Behind a grinding machine's base, a servo motor must be held in line with a ball screw, in coolant spray, on 60 machines a year. Counted outward from the base's machined face, there is a recess of 140, 5 deep, with four M10 threads on a 190 circle; the screw's bearing flange, 117 across, stands out 25 and its screw heads 35; the screw's 22 mm end lies at 89. The motor weighs 6.5 kg, gives 7.2 N m, and has a 110 spigot, four 9 mm holes on 145 and a shaft 55 long; the jaw coupling is 55 in diameter, needs 18 between the shaft ends, and has its hubs tightened before the motor goes on.

The length follows from the shafts: 89 + 18 + 55 puts the motor's face 162 from the base. Alignment matters more than strength here, since 7.2 N m is little for any sensible wall.

A sand casting in GJL-300 round one core gives the hollow shape with little to cut. It is turned from both ends, with a 139.96 pilot for the base and a 110 bore for the motor.

Inside it is 124 wide, which passes the 117 bearing flange with 3.5 all round. The waist is 150 outside, so 13 of wall remains. A flange 215 across and 15 thick takes the M10 screws. The motor's end is a collar of 168, 22 thick, so that its M8 threads end inside solid iron.

It has no window. Both coupling hubs are already tight when it closes, and a closed wall keeps coolant off the coupling.

The part in build123d (millimetres):

```python
"""Motor lantern. z = 0 is the screw's shoulder, 39 inside the base's machined face, and z runs into the base: the flange seats at -39, the motor at -201."""

import math
from typing import NamedTuple
from build123d import *

UP = (0, 0, 1)
CUT = Mode.SUBTRACT
LOW = (Align.CENTER, Align.CENTER, Align.MIN)
PITCH = {4: 0.7, 5: 0.8, 6: 1, 8: 1.25, 10: 1.5, 12: 1.75, 16: 2, 20: 2.5, 24: 3}
CLEARANCE = {4: 4.5, 5: 5.5, 6: 6.6, 8: 9, 10: 11, 12: 13.5, 16: 17.5, 20: 22, 24: 26}
SOCKET_HEAD = {4: (7, 3), 5: (8.5, 4), 6: (10, 5), 8: (13, 6), 10: (16, 8), 12: (18, 10), 16: (24, 14), 20: (30, 17)}  # diameter, key
CAP = "ISO4762"
BUTTON = "ISO7380"
BOLT = "ISO4017"
SCREW_KINDS = {CAP: "cap screw", BUTTON: "button head screw", BOLT: "bolt"}
G_QUARTER, G_HALF, G_THREE_QUARTERS = 13.16, 20.96, 26.44  # ISO 228 pipe threads
PITCH |= {G_QUARTER: 1.337, G_HALF: 1.814, G_THREE_QUARTERS: 1.814}


class Screws(NamedTuple):
    """A pattern of like screws: heads seat on `seats`, shanks run along `way` through `grip` of the held piece, once in each of `frames`."""
    standard: str
    d: int
    length: float
    grip: float
    way: tuple
    seats: list
    frames: list = [Location()]
    role: str = ""

    @property
    def name(self):
        """Plain fasteners of one size are one piece of the parts list."""
        return self.role or f"M{self.d}x{self.length} {SCREW_KINDS[self.standard]}"


def aim(at, way):
    return Plane(at, z_dir=way).location


def polar(radius, degrees):
    return radius * math.cos(math.radians(degrees)), radius * math.sin(math.radians(degrees))


def circle_of(diameter, count, z, start=0):
    return [(*polar(diameter / 2, start + 360 * k / count), z) for k in range(count)]


BASE_END = 1714
CROSS_Z = 500
CROSS = Pos(0, BASE_END - 34, CROSS_Z) * Rot(90, 0, 0)  # the screw's shoulder; z runs forward
CROSS_MOTOR = -201
LANTERN_PILOT = 140
LANTERN_SEAT = -39
LANTERN_FLANGE = 15
LANTERN_D, LANTERN_WAIST, LANTERN_ROOM, LANTERN_END_D, LANTERN_END, SERVO_PILOT = 215, 150, 124, 168, 22, 110
LANTERN_SCREWS = Screws(CAP, 10, 30, LANTERN_FLANGE, UP, circle_of(190, 4, LANTERN_SEAT - LANTERN_FLANGE, 45), [CROSS])
CROSS_MOTOR_SCREWS = Screws(CAP, 8, 25, 12, UP, circle_of(145, 4, CROSS_MOTOR - 12, 45), [CROSS])


def rounds(points, way, d, length, mode=Mode.ADD):
    with Locations(*[aim(p, way) for p in points]):
        Cylinder(d / 2, length, align=LOW, mode=mode)


def bore(d, z0, z1):
    rounds([(0, 0, z0)], UP, d, z1 - z0, CUT)


def outline(corners):
    """A sketch through corners (u, v) or (u, v, radius)."""
    with BuildSketch() as sketch:
        Polygon(*[c[:2] for c in corners], align=None)
        for u, v, radius in (c for c in corners if len(c) == 3 and c[2]):
            fillet(sketch.vertices().sort_by_distance((u, v, 0))[0], radius)
    return sketch.sketch


def turned(corners, mode=Mode.ADD):
    """Revolves corners (diameter, z) about z."""
    add(revolve(Plane.XZ * outline([(c[0] / 2, *c[1:]) for c in corners]), Axis.Z, mode=Mode.PRIVATE), mode=mode)


def seats(screws, own=None):
    """The screws' seats, z into the work: in their own frame, or all of them as seen from a piece that stands at `own`."""
    frames = [Location()] if own is None else [own.inverse() * frame for frame in screws.frames]
    return [frame * aim(seat, screws.way) for frame in frames for seat in screws.seats]


def clear_holes(screws, own=None, sunk=0):
    with Locations(*seats(screws, own)):
        Cylinder(CLEARANCE[screws.d] / 2, screws.grip, align=LOW, mode=CUT)
        if sunk:
            bore(SOCKET_HEAD[screws.d][0] + 2, -sunk, 0)


def tap_holes(screws, own=None):
    """Tapped 2 pitches past the screw's tip, and drilled 2 pitches further."""
    pitch = PITCH[screws.d]
    with Locations(*seats(screws, own)):
        turned([(0, screws.grip), (screws.d, screws.grip), (screws.d, screws.length + 2 * pitch), (screws.d - pitch, screws.length + 2 * pitch),
                (screws.d - pitch, screws.length + 4 * pitch), (0, screws.length + 4 * pitch)], CUT)


LANTERN_BACK = LANTERN_SEAT - LANTERN_FLANGE
LANTERN_SKIN = [(LANTERN_END_D, LANTERN_BACK - 4), (LANTERN_WAIST, LANTERN_BACK - 5, 5), (LANTERN_WAIST, CROSS_MOTOR + LANTERN_END + 1, 5), (LANTERN_END_D, CROSS_MOTOR + LANTERN_END)]
LANTERN_THROAT = [(SERVO_PILOT, CROSS_MOTOR + LANTERN_END), (LANTERN_ROOM, CROSS_MOTOR + LANTERN_END + 8)]

pilot = LANTERN_PILOT - 0.04
with BuildPart() as lantern:
    turned([(LANTERN_ROOM, LANTERN_SEAT + 4), (pilot - 2, LANTERN_SEAT + 4), (pilot, LANTERN_SEAT + 3), (pilot, LANTERN_SEAT), (LANTERN_D, LANTERN_SEAT), (LANTERN_D, LANTERN_BACK),
            (LANTERN_END_D, LANTERN_BACK), *LANTERN_SKIN, (LANTERN_END_D, CROSS_MOTOR), (SERVO_PILOT, CROSS_MOTOR), *LANTERN_THROAT])  # the 110 bore takes the motor's spigot
    clear_holes(LANTERN_SCREWS)
    tap_holes(CROSS_MOTOR_SCREWS)

result = lantern.part
```
